Behind a robot's base sits a housing that joins the cable duct to a removable plate full of connectors. Please design that housing.

Datum: the base's flange face, the centre line and the floor. Four M8 threads in the flange lie 113 mm to each side, at heights of 58 and 140 mm. A gasket, 2.4 mm when squeezed, goes between.

The connector plate is 284 × 150 mm, centred 103 mm above the floor. Its seat must lie 101 mm behind the flange. From the plate's centre, its M5 screws are at (±105, ±66.5), (0, ±66.5) and (±133.5, 0).

A cable entry of 164 × 82 mm, centred at a height of 94 mm, travels through the housing with the plate and seats on the base. An earth screw in the base, 106 mm to the left (seen from behind) and 92 mm up, must stay within reach. The housing needs its own M6 earth point.

Coolant splash, IP54. We build 400 a year.

The housing needs two flat sealing faces, threads and a deep room between them. A sand casting in A356 gives all of that in one piece at 400 a year, with one core and both faces milled.

It is 98.6 mm deep, which with the 2.4 mm gasket puts the rim at 101 mm. The rim measures 280 × 146 mm and is 13 mm wide, so an M5 thread in its middle keeps 4 mm of metal on each side. The walls have 1.5° of draft and open toward the rim.

The front wall is 12 mm thick, spot-faced to 10 under the four M8 heads, which are reached through the open back. Its window is 170 × 88 mm and clears the cable entry by 3 mm all round. A separate 25 mm hole gives access to the base's earth screw. The housing's own earth point is a small cast boss with an M6 thread inside. The outside is painted.

The part in build123d (millimetres):

```python
"""Connector box. x runs backward, with the base's flange face at x = 262; y runs from the centre line to the right, seen from behind; z runs up from the floor."""

import math
from functools import cache
from typing import NamedTuple
from build123d import *

X, Y, Z, ORIGIN = Vector(1, 0, 0), Vector(0, 1, 0), Vector(0, 0, 1), Vector(0, 0, 0)
ON_FACE = (Align.CENTER, Align.CENTER, Align.MIN)
DRAFT = 1.5
LEAD_IN = 0.8
PITCH = {3: 0.5, 4: 0.7, 5: 0.8, 6: 1, 8: 1.25, 10: 1.5, 12: 1.75, 16: 2, 20: 2.5}
CLEAR = {3: 3.4, 4: 4.5, 5: 5.5, 6: 6.6, 8: 9, 10: 11, 12: 13.5, 16: 17.5, 20: 22}
SINK = {4: 8, 5: 10, 6: 11, 8: 15, 10: 18, 12: 20, 16: 26, 20: 33}
DRILL_POINT = 0.3  # its length, in diameters


class Cut(NamedTuple):
    """A machined feature. at: points on the finished face; out: the way out of the metal; over: metal cleared above that face."""
    name: str
    kind: str  # face, flat, shoulder, back (of a flange), groove (of an O-ring), bore, sink, drill, ream or tap
    at: list
    out: Vector
    d: float  # a flat's width
    depth: float = 0  # a flat's length
    inner: float = 0  # the diameter that is open already
    over: float = 0
    pitch: float = 0
    through: float = 0  # depth of a tap's drill, where it goes through
    jig: bool = False  # reamed in a jig; the hole ends in the drill's point
    cored: bool = False  # a bore that is cast with only the stock on its wall and its floor


CORD = 2
RING_WIDTH = 1.3 * CORD


def across(axis):
    """The direction from which angles about an axis count."""
    return Y if abs(axis.X) > 0.5 else X


def frame(origin, axis, turn=0, x=None):
    return Location(Plane(origin, x or across(axis), axis)) * Rot(0, 0, turn)


def moved(points, by):
    return [p + by for p in points]


def tapped(name, at, out, size, depth, through=0):
    return Cut(name, "tap", at, out, size, depth, pitch=PITCH[size], through=through)


def clearance(name, at, out, size, length, sink=0, over=0):
    """Holes for screws, with spot faces or counterbores."""
    seats = [Cut(name + ", seats", "sink", at, out, SINK[size], sink, over=over)] if sink or over else []
    return [*seats, Cut(name, "drill", moved(at, -out * sink), out, CLEAR[size], length - sink)]


DUCT_FACE = 262
ENTRY = (130, 82, 20)
ENTRY_Z = 94
ENTRY_PLATE = (164, ENTRY[1], 6)
BOX_WINDOW = (ENTRY_PLATE[0] + 6, ENTRY_PLATE[1] + 6)
CABLE_GASKET = 2.4  # as squeezed
BOX_FACE = DUCT_FACE + CABLE_GASKET
BOX_BACK, BOX_HALF, BOX_FROM, BOX_TO, BOX_RIM, BOX_FRONT = 363, 140, 30, 176, 13, 10
BOX_MIDDLE = (BOX_FROM + BOX_TO) / 2
BOX_SCREWS = [Vector(DUCT_FACE, y, z) for y in (-113, 113) for z in (58, 140)]
PANEL_SCREWS = [*[Vector(BOX_BACK, y, z) for y in (-105, 0, 105) for z in (BOX_FROM + BOX_RIM / 2, BOX_TO - BOX_RIM / 2)],
                *[Vector(BOX_BACK, way * (BOX_HALF - BOX_RIM / 2), BOX_MIDDLE) for way in (-1, 1)]]
EARTH_AT, EARTH_WINDOW = Vector(DUCT_FACE, -106, 92), 25  # the earth lead is screwed to the base itself, through a window in the box
EARTH_WINDOW_AT = EARTH_AT + Z * 5
BOX_EARTH_AT = Vector(BOX_FACE + BOX_FRONT + 8, 104, 105)
BOX_CUTS = [
    Cut("Front", "flat", [Vector(BOX_FACE, 0, BOX_MIDDLE)], -X, 2 * BOX_HALF + 10, BOX_TO - BOX_FROM + 10, over=2),
    Cut("Rim", "flat", [Vector(BOX_BACK, 0, BOX_MIDDLE)], X, 2 * BOX_HALF + 10, BOX_TO - BOX_FROM + 10, over=2),
    *clearance("Box screws", moved(BOX_SCREWS, X * (CABLE_GASKET + BOX_FRONT)), X, 8, BOX_FRONT, over=3),
    Cut("Earth window", "drill", [EARTH_WINDOW_AT + X * CABLE_GASKET], -X, EARTH_WINDOW, BOX_FRONT + 3),
    tapped("Plate screws", PANEL_SCREWS, X, 5, 14),
    Cut("Earth seat", "sink", [BOX_EARTH_AT], X, 26, over=2),
    tapped("Earth screw", [BOX_EARTH_AT], X, 6, 10),
]


def corner_arc(before, corner, after):
    """Start, middle and end of the arc that rounds a (u, v, radius) corner; a sharp corner is one point."""
    at = Vector(*corner[:2])
    if len(corner) < 3:
        return [at]
    back, on = [(Vector(*p[:2]) - at).normalized() for p in (before, after)]
    half = math.radians(back.get_angle(on) / 2)
    reach = corner[2] / math.tan(half)
    return [at + back * reach, at + (back + on).normalized() * corner[2] * (1 / math.sin(half) - 1), at + on * reach]


def corner_arcs(points):
    return [corner_arc(points[k - 1], p, points[(k + 1) % len(points)]) for k, p in enumerate(points)]


def outline(points, plane=Plane.XY):
    """A face through (u, v) corners; a third figure rounds that corner."""
    corners = corner_arcs(points)
    with BuildSketch(plane) as sketch:
        with BuildLine():
            for before, corner in zip(corners[-1:] + corners, corners):
                if (corner[0] - before[-1]).length > 1e-6:
                    Line(before[-1], corner[0])
                if len(corner) > 1:
                    ThreePointArc(*corner)
        make_face()
    return sketch.sketch


def oblong(width, height, radius, plane):
    with BuildSketch(plane) as sketch:
        RectangleRounded(width, height, radius)
    return sketch.sketch


def spin(profile, origin=ORIGIN, axis=Z, mode=Mode.ADD, arc=360, start=None):
    """Revolves (radius, length) corners about an axis."""
    start = start or across(axis)
    revolve(outline(profile, Plane(origin, start, start.cross(axis))), Axis(origin, axis), arc, mode=mode)


def rod(points, axis, d, length, mode=Mode.ADD):
    with Locations(*[frame(p, axis) for p in points]):
        Cylinder(d / 2, length, align=ON_FACE, mode=mode)


def boss(points, axis, d, length, taper=5):
    """Drafted bosses, d across where they end at the points; they reach back by length."""
    with Locations(*[frame(p - axis * length, axis) for p in points]):
        Cone(d / 2 + length * math.tan(math.radians(taper)), d / 2, length, align=ON_FACE)


def pilot_depth(cut):
    """How deep a tapped or reamed hole is drilled."""
    return cut.through or cut.depth + (3 * cut.pitch if cut.kind == "tap" else 0)


def machine(cuts):
    for cut in cuts:
        r, above = cut.d / 2, moved(cut.at, cut.out * (cut.over + 0.01))
        if cut.kind == "flat":
            with Locations(*[frame(p, cut.out) for p in cut.at]):
                Box(cut.d, cut.depth, cut.over + 0.01, align=ON_FACE, mode=Mode.SUBTRACT)
        elif cut.kind in ("shoulder", "back"):
            spin([(cut.inner / 2, 0), (r, 0), (r, cut.over + 0.01), (cut.inner / 2, cut.over + 0.01)], cut.at[0], cut.out, Mode.SUBTRACT)
        elif cut.kind == "groove":
            inner, outer = r - RING_WIDTH / 2, r + RING_WIDTH / 2
            spin([(inner, -cut.depth), (outer, -cut.depth), (outer, 1), (inner, 1)], cut.at[0], cut.out, Mode.SUBTRACT)
        elif cut.kind == "bore":
            for p in cut.at:
                spin([(0, -cut.depth), (r, -cut.depth), (r, -LEAD_IN), (r + LEAD_IN, 0), (r + LEAD_IN, cut.over + 1), (0, cut.over + 1)], p, cut.out, Mode.SUBTRACT)
        else:
            rod(above, -cut.out, cut.d, cut.over + cut.depth + 0.01, Mode.SUBTRACT)
            if cut.kind == "tap" and pilot_depth(cut) > cut.depth:
                rod(cut.at, -cut.out, round(cut.d - cut.pitch + 0.01, 1), pilot_depth(cut), Mode.SUBTRACT)
            if cut.jig and not cut.through:
                spin([(0, cut.depth), (r, cut.depth), (0, cut.depth + DRILL_POINT * cut.d)], cut.at[0], -cut.out, Mode.SUBTRACT)


@cache
def box_casting():
    rim, height = Plane((BOX_BACK + 2, 0, BOX_MIDDLE), Y, -X), BOX_TO - BOX_FROM
    with BuildPart() as box:
        extrude(oblong(2 * BOX_HALF, height, 14, rim), amount=BOX_BACK - BOX_FACE + 4, taper=DRAFT)
        fillet(box.faces().sort_by(Axis.X)[0].edges(), 9)
        with BuildPart(mode=Mode.SUBTRACT) as room:
            extrude(oblong(2 * (BOX_HALF - BOX_RIM), height - 2 * BOX_RIM, 10, rim), amount=BOX_BACK - BOX_FACE - BOX_FRONT, taper=DRAFT)
            fillet(room.faces().sort_by(Axis.X)[0].edges(), 4)
        extrude(oblong(*BOX_WINDOW, 6, Plane((BOX_FACE - 3, 0, ENTRY_Z), Y, X)), amount=BOX_FRONT + 8, taper=-3, mode=Mode.SUBTRACT)
        boss([BOX_EARTH_AT + X * 1.5], X, 20, 11)
    return box.part


casting = box_casting()
cuts = BOX_CUTS

with BuildPart() as piece:
    add(casting)
    machine(cuts)

result = piece.part
```
